A vacuum nozzle, a travelling rail and a pusher all meet in this sliding body. Measure from the nozzle's axis at the front face. A 6.9 mm spigot, 6 mm long with a 5.5 × 1 mm O-ring, enters there; its plate needs an M4 screw 14 mm inward and a pressed 2.5 mm dowel 7 mm inward, 1.5 mm off the middle plane. An M5 air fitting goes on the outer side, 14.5 mm back, and an M3 spring post on the inner side, 23.5 mm back. The rail, 9 × 43.5 mm, faces inward with its base 6 mm outward, centred 59.75 mm back, with three M3 threads at 17 mm pitch; stop plates and screws take 1.6 mm at each end. The pusher gives 15 N through M3 screws 29 and 39 mm outward, its face 36.5 mm back. Keep within 83.5 mm back. Yearly need: 200.

One piece of 6061-T6 keeps the nozzle's socket and the rail's seat in line without a joint between them. It is milled from a block, since features lie on all sides.

The front block is 36 mm long, which leaves 0.4 mm in front of the stop screws' heads. Air enters by the M5 port and a 3 mm cross drilling. This meets a 3 mm drilling on the nozzle's axis, 17.5 mm deep. Both are blind, so nothing has to be plugged. The front end of the axial hole is reamed to 7 mm for the spigot and its O-ring.

Behind the block a 12 mm thick arm carries the rail against a 1 mm shoulder. The rail is threaded, so its screws come from the arm's outer side. Three notches bring their heads down to 9.5 mm from the seat. The arm ends 83 mm back, 0.5 mm inside the limit.

The pusher's tab is 5 mm thick. With all 15 N on its outer screw, 17 mm from the root, the root sees about 5 MPa.

CAD program (FreeCAD, mm):

```python
"""Rail body."""

import math
import FreeCAD as App
import Part
from FreeCAD import Vector

PITCH = {1.2: 0.25, 2: 0.4, 3: 0.5, 4: 0.7, 5: 0.8}  # ISO metric coarse
CLEARANCE = {2: 2.2, 3: 3.4, 4: 4.5}  # ISO 273: fine for M2, medium for the others
LEAD_IN = 0.3  # chamfer on bores and spigots
REAM_STOCK, REAM_SHORT = 0.2, 0.6  # left in a hole for its reamer, which stops short of the drill's point
DRILL_POINT = 140
STRIP_T = 17  # outer strip, and the tab before it is thinned
CORE_T = 15  # inner part of a body, its lug and the nozzle plate
ARM_T = 12  # arm, and the thinned part of the tab
SEAT_T = 11  # where a rail is screwed on
RAIL_W = 9
GUIDE_H = 10
CARRIAGE_L = 22
GUIDE_SCREW = 3
TAPPED_RAIL_L, TAPPED_RAIL_PITCH = 43.5, 17  # drilled to order
SHOULDER_H = 1  # reference shoulder under each rail
SEAL_GAP = 0.5  # left between the rail's carriage and a stop plate at the end of travel
BLOCK_Y1 = 46
UPPER_CARRIAGE_X = -34
NOSE_X, NOZZLE_Y = -104, 50
BODY_L, INNER_Y, STRIP_Y, OUTER_Y = 36, -6, 11, 22
LUG_L, LUG_Y = 9, -20
TAB_X0, TAB_X1, TAB_Y, TAB_R, TAB_CHAMFER = 31.5, 36.5, 43, 3, 2
TAB_SCREW, TAB_HOLES = 3, (29, 39)
CROSS_HOLE_D, CROSS_HOLE_X, CROSS_HOLE_Y = 3.5, 35, 17
PORT_X, POST_X = 14.5, 23.5
PORT, PORT_TAP, PORT_LEAD_IN = 5, 5.5, 0.15  # standard M5 x 0.8 air port, with a flat land for the gasket
PASSAGE_D, PASSAGE_L = 3, 17.5  # vacuum drillings
SOCKET_D, SOCKET_L, SOCKET_LEAD_IN = 7, 7, 0.6  # H7, takes the sleeve's spigot and its O-ring
POST_SCREW, POST_TAP = 3, 6  # thread for the spring post
PLATE_SCREW, PLATE_SCREW_Y = 4, -14
DOWEL_D, DOWEL_Y, DOWEL_Z = 2.5, -7, 1.5  # ISO 2338; it clocks the nozzle plate about the spigot
DOWEL_IN = 5
DOWEL_PRESS = 0.02
ARM_END, ARM_RAMP_X, ARM_RAMP_R = 83, 32, 2
SEAT_Y = BLOCK_Y1 + GUIDE_H - NOZZLE_Y
SLIT_W = 1
SHOULDER_X = 47
TAPPED_RAIL_X = UPPER_CARRIAGE_X - NOSE_X + CARRIAGE_L / 2 + SEAL_GAP - TAPPED_RAIL_L / 2
TAPPED_RAIL_HOLES = [TAPPED_RAIL_X + k * TAPPED_RAIL_PITCH for k in (-1, 0, 1)]
ARM_NOTCH_W, ARM_NOTCH_Y = 7, 15.5


def point_length(d):
    return d / 2 / math.tan(math.radians(DRILL_POINT / 2))


def tap_drill(d, depth):
    """Diameter and depth of the hole that is drilled for a blind thread."""
    return round(d - PITCH[d], 2), depth + 2 * PITCH[d]


def reamer_drill(d, depth):
    """Diameter and depth of the hole that is drilled for a blind reamed one."""
    return round(d - REAM_STOCK, 2), depth + REAM_SHORT


def half_section(points):
    """A closed (radius, z) outline to revolve about Z."""
    return Part.Face(Part.makePolygon([Vector(r, 0, z) for r, z in [*points, points[0]]]))


def bore(*steps, lead_in=LEAD_IN, blind=True):
    """The room of a stepped hole that runs down from z = 0; each step is (diameter, depth)."""
    points, top = [(0, 0), (steps[0][0] / 2 + lead_in, 0)], lead_in
    for (d, depth), (next_d, _) in zip(steps, [*steps[1:], (0, 0)]):
        points += [(d / 2, -top), (d / 2, -depth)]
        top = depth + point_length(d - next_d) * bool(blind or next_d)
    return half_section([*points, (0, -top)]).revolve(Vector(0, 0, 0), Vector(0, 0, 1), 360)


def tapped(d, depth):
    return bore((d, depth), tap_drill(d, depth))


def through(d, depth, lead_in=LEAD_IN):
    return bore((d, depth), lead_in=lead_in, blind=False)


def facing(shape, origin, normal):
    """The shape with its origin moved to a point and its Z axis turned to the normal."""
    placement = App.Placement(Vector(*origin), App.Rotation(Vector(0, 0, 1), Vector(*normal)))
    return shape.transformed(placement.toMatrix())


def rounded_square(x, y, size, r, z):
    """Wire of a square with rounded corners; (x, y) is its low corner."""
    x0, x1, y0, y1 = x + r, x + size - r, y + r, y + size - r
    arcs = [Part.makeCircle(r, Vector(cx, cy, z), Vector(0, 0, 1), 90 * k, 90 * (k + 1))
            for k, (cx, cy) in enumerate([(x1, y1), (x0, y1), (x0, y0), (x1, y0)])]
    edges = []
    for arc, next_arc in zip(arcs, arcs[1:] + arcs[:1]):
        edges += [arc, Part.makeLine(arc.Vertexes[-1].Point, next_arc.Vertexes[0].Point)]
    return Part.Wire(edges)


def manifold():
    """Block, lug, tab and vacuum passage."""
    core = Part.makeBox(BODY_L, STRIP_Y - INNER_Y, CORE_T, Vector(0, INNER_Y, -CORE_T / 2))
    lug = Part.makeBox(LUG_L, STRIP_Y - LUG_Y, CORE_T, Vector(0, LUG_Y, -CORE_T / 2))
    outline = [(0, STRIP_Y), (BODY_L, STRIP_Y), (BODY_L, OUTER_Y), (TAB_X1, OUTER_Y), (TAB_X1, TAB_Y), (TAB_X0, TAB_Y),
               (TAB_X0, OUTER_Y), (0, OUTER_Y), (0, STRIP_Y)]
    strip = Part.Face(Part.makePolygon([Vector(x, y, -STRIP_T / 2) for x, y in outline])).extrude(Vector(0, 0, STRIP_T))
    root = Vector(TAB_X0, OUTER_Y, 0)
    strip = strip.makeFillet(TAB_R, [e for e in strip.Edges if e.CenterOfMass.distanceToPoint(root) < 0.01])
    strip = strip.makeChamfer(TAB_CHAMFER, [e for e in strip.Edges
                                            if e.BoundBox.YMin > TAB_Y - 0.01 and e.BoundBox.XLength > 1])
    block = core.multiFuse([lug, strip]).removeSplitter()
    # The machine's pusher is screwed to the tab
    for y in TAB_HOLES:
        block = block.cut(facing(through(TAB_SCREW, TAB_X1 - TAB_X0), (TAB_X1, y, 0), (1, 0, 0)))
    # Vacuum passage from the M5 port to the sleeve's socket
    port = bore((PORT, PORT_TAP), tap_drill(PORT, PORT_TAP), (PASSAGE_D, OUTER_Y), lead_in=PORT_LEAD_IN)
    block = block.cut(facing(port, (PORT_X, OUTER_Y, 0), (0, 1, 0)))
    socket = bore((SOCKET_D, SOCKET_L), reamer_drill(SOCKET_D, SOCKET_L), (PASSAGE_D, PASSAGE_L), lead_in=SOCKET_LEAD_IN)
    block = block.cut(facing(socket, (0, 0, 0), (-1, 0, 0)))
    # Screw and dowel of the nozzle plate, and the thread for a spring post
    block = block.cut(facing(through(PLATE_SCREW, LUG_L), (0, PLATE_SCREW_Y, 0), (-1, 0, 0)))
    dowel = bore((DOWEL_D - DOWEL_PRESS, DOWEL_IN), reamer_drill(DOWEL_D, DOWEL_IN))
    block = block.cut(facing(dowel, (0, DOWEL_Y, DOWEL_Z), (-1, 0, 0)))
    return block.cut(facing(tapped(POST_SCREW, POST_TAP), (POST_X, INNER_Y, 0), (0, -1, 0)))


ramp = (STRIP_T - ARM_T) / 2
body = manifold()
# The tab and the root of the arm are thinned down a ramp
for k in (-1, 1):
    sections = [rounded_square(ARM_RAMP_X + ramp - grown, STRIP_Y + (CORE_T - ARM_T) / 2 - grown,
                               TAB_Y + 2 * grown, ARM_RAMP_R + grown, k * z)
                for z, grown in ((ARM_T / 2, 0), (STRIP_T / 2, ramp))]
    body = body.cut(Part.makeLoft(sections, True, True))
arm = Part.makeBox(ARM_END - BODY_L, OUTER_Y - STRIP_Y, ARM_T, Vector(BODY_L, STRIP_Y, -ARM_T / 2))
# Seat of the size 9 rail, freed from the block by a slit
seat = Part.makeBox(ARM_END - BODY_L - SLIT_W, STRIP_Y - SEAT_Y, SEAT_T, Vector(BODY_L + SLIT_W, SEAT_Y, -SEAT_T / 2))
shoulder = Part.makeBox(ARM_END - SHOULDER_X, SHOULDER_H, (SEAT_T - RAIL_W) / 2,
                        Vector(SHOULDER_X, SEAT_Y - SHOULDER_H, -SEAT_T / 2))  # reference shoulder
body = body.fuse(arm).fuse(seat).fuse(shoulder).removeSplitter()
# Notches and holes for the rail's screws
for x in TAPPED_RAIL_HOLES:
    x0, x1 = x - ARM_NOTCH_W / 2, x + ARM_NOTCH_W / 2
    sides = Part.makePolygon([Vector(x0, ARM_NOTCH_Y, 0), Vector(x0, ARM_NOTCH_Y, ARM_T),
                              Vector(x1, ARM_NOTCH_Y, ARM_T), Vector(x1, ARM_NOTCH_Y, 0)])
    end = Part.Arc(Vector(x1, ARM_NOTCH_Y, 0), Vector(x, ARM_NOTCH_Y, -ARM_NOTCH_W / 2), Vector(x0, ARM_NOTCH_Y, 0))
    notch = Part.Face(Part.Wire([*sides.Edges, end.toShape()])).extrude(Vector(0, OUTER_Y - ARM_NOTCH_Y, 0))
    body = body.cut(notch)
    body = body.cut(facing(through(CLEARANCE[GUIDE_SCREW], ARM_NOTCH_Y - SEAT_Y), (x, ARM_NOTCH_Y, 0), (0, 1, 0)))
body = body.cut(Part.makeCylinder(CROSS_HOLE_D / 2, STRIP_T, Vector(CROSS_HOLE_X, CROSS_HOLE_Y, -STRIP_T / 2)))

result = body
Part.show(result)
```
